- The piece that an 8 mm inductive sensor detects as a gripper jaw passes over it.
- It runs in a plastic track 22 long, 6.2 wide and 4.6 high, open below, and has to travel 16 along it.
- An M2.5 adjusting screw moves it. The screw's axis is central in the width and 2.6 above the track's open side.
- The sensor's face is 1 mm below the open side; its rated range is 1.5 or 2 mm.
- Either end of the piece may serve as the switching edge.
- No load beyond the screw's push. Greasy, dusty air.
- Quantity: 2,000 a year.

Inductive sensors respond best to plain steel, and the piece needs a small thread, so free-cutting 11SMnPb30 fits. It is made from bright 6 mm square bar, as 6 x 4.5 flat isn't a stock size. One side of the bar is milled down by 1.5 mm to the height of 4.5, and the drawn faces left and right serve as the sliding faces; then the block is sawn off, drilled, tapped and zinc plated against rust.

The length is what the track leaves: 22 - 16 = 6 mm. The width of 6 leaves 0.1 mm a side, so the track's walls stop the block from turning and the screw drives it along, 0.45 mm a turn. The M2.5 thread runs right through at 2.6 mm height, with square ends either side as switching edges.

The model, in build123d:

```python
"""Sensor target."""

from build123d import *

TARGET_L, TARGET_W, TARGET_H = 6, 6, 4.5
TARGET_Z = 0.6  # from the floor of the jaw's guide up to the track's open side, which is z = 0 in this model
ADJUSTER = 2.5
ADJUSTER_Z = 3.2  # from the same floor up to the screw's axis
UP = (Align.CENTER, Align.CENTER, Align.MIN)


def facing(at, outward):
    """A place on a face, with its z out of the metal."""
    return Plane(origin=at, z_dir=outward).location


# A tapped block
with BuildPart() as target:
    Box(TARGET_L, TARGET_W, TARGET_H, align=UP)
    with Locations(facing((0, 0, ADJUSTER_Z - TARGET_Z), (1, 0, 0))):
        Hole(ADJUSTER / 2)

result = target.part
```
